Each arm of a six-rotor spraying drone folds down 90 degrees at the hub. This part is the hub's half of that hinge.

The datum is the arm's axis in the upright face where the two halves meet. Hub plates lie 25 mm above and below it. Both have 3.4 mm holes 24, 40 and 56 mm behind the face, 20 mm to either side. The upper plate ends 15 mm behind the face. The lower plate ends 19 mm behind the face, and the folded arm comes to rest on the underside ahead of it.

The arm's two lugs measure 32 mm over their outsides. They turn on an M5 bolt 5 mm behind the face and 20 mm below the axis. A latch link, 12 mm wide, swings on an M4 bolt 7 mm behind the face and 34 mm above the axis.

Full thrust brings 66 N m, pressing the faces together; the latch pulls up to 660 N. Cables pass through the middle. Make 1,800 a year.

Two cheeks and a bridge do the work. The cheeks fill the 50 mm between the plates and stand 32.2 mm apart, which leaves 0.2 mm of play at the lugs. The bridge, 14 mm long and 12 mm high, ties them at the top of the face. It also carries two ears for the link, with a 12.2 mm slot. Below and behind it the middle is open for cables.

The material is 6061-T6, milled from both sides, the top and the underside, then hard-anodised for the wearing faces.

Thrust bears near the top of the face, about 43 mm above the pivot, so the bolt pulls 66 / 0.043 = 1.5 kN. Each 7.9 mm cheek has 2.45 mm of metal ahead of its hole: 770 N / (2 x 2.45 x 7.9 mm²) = 20 MPa.

A 47 x 36 mm window lightens each cheek. It leaves 7 mm above and below, enough thread for the M3 plate screws.

The model, in build123d:

```python
"""Hinge fork."""

from build123d import *

HUB_GAP = 50
HINGE_W = 48
FORK_L = 68
FORK_GAP = 32.2
BRIDGE_L = 14
BRIDGE_Z = 13
FORK_SCREWS = [(x, y) for x in (-56, -40, -24) for y in (-20, 20)]
FORK_WINDOW, FORK_WINDOW_X, FORK_POCKET = (47, 36), -40.5, 5
PIVOT = (-5, -20)
PIVOT_D = 5
KNUCKLE_R = 5
EAR_W = 24
LINK_PIN = (-7, 34)
LINK_W = 12
LATCH_PIN_D = 4
BASE = (Align.CENTER, Align.CENTER, Align.MIN)
HANG = (Align.CENTER, Align.CENTER, Align.MAX)

with BuildPart() as part:
    with BuildSketch(Plane.XZ) as side:
        Rectangle(FORK_L, HUB_GAP, align=(Align.MAX, Align.CENTER))
        fillet(side.vertices().group_by(Axis.X)[-1].sort_by(Axis.Y)[0], KNUCKLE_R + 0.5)
        with Locations((FORK_WINDOW_X, 0)):
            RectangleRounded(*FORK_WINDOW, 4.5, mode=Mode.SUBTRACT)
    extrude(amount=HINGE_W / 2, both=True)
    with BuildSketch(Plane.XZ):  # ears of the latch link
        with Locations(LINK_PIN):
            Circle(KNUCKLE_R)
            Rectangle(2 * KNUCKLE_R, LINK_PIN[1] - HUB_GAP / 2, align=(Align.CENTER, Align.MAX))
    extrude(amount=EAR_W / 2, both=True)
    with Locations((LINK_PIN[0], 0, HUB_GAP / 2)):
        Box(20, LINK_W + 0.2, 20, align=BASE, mode=Mode.SUBTRACT)
    with BuildSketch():  # room between the cheeks
        with Locations((-BRIDGE_L, 0)):
            RectangleRounded(2 * FORK_L, FORK_GAP, 7.5, align=(Align.MAX, Align.CENTER))
    extrude(amount=HUB_GAP, both=True, mode=Mode.SUBTRACT)
    with Locations((0, 0, BRIDGE_Z)):
        Box(FORK_L, FORK_GAP, HUB_GAP, align=HANG, mode=Mode.SUBTRACT)
    with BuildSketch(Plane.XZ.offset(HINGE_W / 2), Plane.XZ.offset(-HINGE_W / 2)):
        with Locations((-8.5, 4)):
            RectangleRounded(8, 28, 3.2)
    extrude(amount=FORK_POCKET, both=True, mode=Mode.SUBTRACT)
    with BuildSketch(Plane.XZ):
        with Locations(PIVOT):
            Circle(PIVOT_D / 2 + 0.05)
        with Locations(LINK_PIN):
            Circle(LATCH_PIN_D / 2 + 0.05)
    extrude(amount=HINGE_W, both=True, mode=Mode.SUBTRACT)
    with Locations(*FORK_SCREWS):
        Hole(1.5)

result = part.part
```
